- Closes the rear of a toy quadcopter's battery bay; opened by finger at every battery change.
- Datum: hinge axis at the craft's centreline; heights up from it, "ahead" is into the bay.
- Opening: 27 mm wide, up to 14.5 mm. The hull's outer face lies 2.2 mm behind the axis and leans back 10 degrees.
- Bearings: 2.3 mm pockets on the axis, 13.5 to 14.8 mm each side of centre, loaded from above. The battery tray, fitted after the door, closes them 1.15 mm above the axis and stops the door from swinging inward.
- A 6.2 mm slot leads up to the upper shell's rim: lower edge at 23.4 mm, inner face 5.9 mm behind the axis, 0.8 mm thick.
- A circuit board at 19 mm height ends 6.2 mm ahead; its tongue starts 4 mm right of centre.
- A foam block, 11 x 12 x 4 mm, rides on the door, underside at 6.9 mm, and presses the battery forward. The battery ends 6.8 to 9.6 mm ahead.
- The power plug below the block, top at 5.6 mm, must stay down.
- 200,000 a year.

A finger catch that bends at each battery change wants a springy, stiff plastic, so the door is moulded in ABS with 1 mm walls. It is 26.6 mm wide, which leaves 0.2 mm each side, and leans with the hull. Two 2.1 mm pins at its foot drop into the bearings.

The catch has to reach the rim 9 mm above the door, through a narrow slot. A straight tongue that short would be stiff. So the strip, 1.7 mm thick and 5.6 mm wide, runs into the hull, turns back in a U 4 mm ahead of the axis, and comes out as a tab. The U adds bending length and stays clear of the board. A barb stands 0.7 mm up behind the rim. Pressing the tab down frees it, and the tab then bottoms on the strand below, so a rough thumb cannot overbend it.

A shelf from 5.8 to 6.9 mm height carries the foam block and keeps the plug down. It ends 0.4 mm short of the longest battery.

The part in CadQuery (millimetres):

```python
"""Battery door. Hinged at its foot. The tab of its sprung catch stands out at the rear waist and bottoms on its own stalk.
The origin is on the craft's centreline, 28.2 ahead of the hinge axis and 23.4 above it, level with the rim's lower edge; y points ahead and z up."""

from math import atan2, cos, degrees, hypot, radians, sin, sqrt, tan
import cadquery as cq

ROTOR_XY = 81
REACH = ROTOR_XY * sqrt(2)
WALL, COVER_WALL = 0.8, 1
DRAFT = 0.6
ARM_ROWS = [
    (0, 24.7, 24.7, 0.51, 0.9, 2.6, 2.2),
    (2, 28, 22.1, 0.49, 0.9, 2.6, 2.2),
    (8, 33, 19.3, 0.42, 0.9, 2.5, 2.2),
    (18, 40, 16.8, 0.31, 0.8, 2.4, 2.2),
    (31, 47.5, 14.9, 0.24, 0.7, 2.3, 2.2),
    (45, 55.5, 13.2, 0.21, 0.4, 2.3, 2.3),
    (59, 64, 11.6, 0.2, 0, 2.4, 2.4),
    (71, 73, 10.3, 0.2, 0, 2.5, 2.5),
    (82, 82, 9.3, 0.2, 0, 2.6, 2.6),
    (90, 90, 8.8, 0.2, 0, 2.8, 2.7),
    (96, 96, 9.3, 0.2, 0, 3.0, 2.9),
    (101, 101, 11, 0.2, 0, 3.3, 3.1),
    (105.5, 105.5, 13, 0.2, 0, 3.6, 3.3),
    (110, 110, 14.4, 0.2, 0, 3.8, 3.4),
    (REACH, REACH, 15, 0.2, 0, 3.9, 3.5),
]
WAIST = ARM_ROWS[0][1] * sqrt(2)
FLOOR = -25.5
BELLY_ROWS = [(FLOOR, 17.6, 30, 3), (-15.5, 24.4, 31.8, 8.2), (0, 25, 34.6, 10.4)]
BELLY_LEAN = (BELLY_ROWS[-1][2] - BELLY_ROWS[0][2]) / -FLOOR
CELL_PAD = (11, 12, 4)
SHELF_Z = -17.6
SHELF_T = 1.1
SHELF_END = -21.8
HINGE_R, HINGE_PIN_D, HINGE_PIN_L = 2.1, 2.1, 1.3
HINGE = (-28.2, FLOOR + HINGE_R)
DOOR_W = 26.6
DOOR_TOP = -9.1
DOOR_LEAN = degrees(atan2(BELLY_LEAN, 1))
CATCH_W, CATCH_OUT, CATCH_IN, CATCH_LOW, CATCH_TOP, CATCH_BARB = 5.6, -37, -24.2, -4.9, -0.3, 0.7
CATCH_T = 1.7
CATCH_FACE = WALL + 0.15 - WAIST
CATCH_MIDDLE = (CATCH_LOW + CATCH_TOP) / 2


def rear_wall(z, depth=0):
    """y of the belly's rear face at the height z."""
    return -BELLY_ROWS[0][2] - BELLY_LEAN * (z - FLOOR) + depth * hypot(1, BELLY_LEAN)


def around_hinge(r, angle):
    """(y, z) of a point at the radius r and the angle about the hinge axis."""
    return HINGE[0] + r * cos(radians(angle)), HINGE[1] + r * sin(radians(angle))


def door_top(r):
    """(y, z) where the door's face at r behind the hinge axis meets its top."""
    foot = around_hinge(r, 180 + DOOR_LEAN)
    return foot[0] - BELLY_LEAN * (DOOR_TOP - foot[1]), DOOR_TOP


y, z = HINGE
bend, face, top = CATCH_IN - (CATCH_TOP - CATCH_MIDDLE), CATCH_FACE, CATCH_TOP
outer, inner = 0.05, CATCH_T + 0.05
catch = (
    cq.Workplane("YZ")
    .polyline([
        (bend, CATCH_LOW + 0.08),
        (rear_wall(CATCH_LOW, inner), CATCH_LOW),
        (rear_wall(DOOR_TOP - 1, inner), DOOR_TOP - 1),
        (rear_wall(DOOR_TOP - 1, outer), DOOR_TOP - 1),
        (rear_wall(CATCH_LOW + CATCH_T, outer), CATCH_LOW + CATCH_T),
        (bend, CATCH_LOW + CATCH_T + 0.08),
    ])
    .threePointArc((CATCH_IN - CATCH_T, CATCH_MIDDLE), (bend, top - CATCH_T - 0.1))
    .lineTo(CATCH_OUT, top - CATCH_T)
    .lineTo(CATCH_OUT, top)
    .lineTo(face, top + 0.04)
    .lineTo(face, CATCH_BARB)
    .lineTo(face + 0.5, CATCH_BARB)
    .lineTo(face + 2.3, top)
    .lineTo(bend, top - 0.06)
    .threePointArc((CATCH_IN, CATCH_MIDDLE), (bend, CATCH_LOW + 0.08))
    .close()
    .extrude(CATCH_W / 2, both=True)
)

bore = HINGE_R - COVER_WALL
door = (
    cq.Workplane("YZ")
    .moveTo(*door_top(bore))
    .lineTo(*around_hinge(bore, 180 + DOOR_LEAN))
    .threePointArc(around_hinge(bore, 230), (y, z - bore))
    .lineTo(y + bore, z - bore)
    .lineTo(y + bore, z - sqrt(HINGE_R**2 - bore**2))
    .threePointArc(around_hinge(HINGE_R, 250), around_hinge(HINGE_R, 180 + DOOR_LEAN))
    .lineTo(*door_top(HINGE_R))
    .close()
    .extrude(DOOR_W / 2, both=True)
)

cheek = HINGE_R - COVER_WALL + 0.4
hinge_end = (
    cq.Workplane("XY")
    .box(cheek, cheek, cheek, centered=False)
    .translate((DOOR_W / 2 - cheek, y - cheek, z))
    .union(cq.Workplane("YZ", origin=(DOOR_W / 2 - cheek, y, z)).circle(cheek).extrude(cheek))
    .union(cq.Workplane("YZ", origin=(DOOR_W / 2, y, z)).circle(HINGE_PIN_D / 2).extrude(HINGE_PIN_L))
)

# a shelf keeps the plug down; it ends short of the longest cell
shelf_l = SHELF_END - rear_wall(SHELF_Z, COVER_WALL / 2)
grow = shelf_l * tan(radians(DRAFT))
shelf = (
    cq.Workplane("XZ", origin=(0, SHELF_END, SHELF_Z + SHELF_T / 2))
    .rect(CELL_PAD[0], SHELF_T)
    .workplane(offset=shelf_l)
    .rect(CELL_PAD[0] + 2 * grow, SHELF_T + 2 * grow)
    .loft(ruled=True)
)

result = door.union(hinge_end).union(hinge_end.mirror("YZ")).union(catch).union(shelf)
```
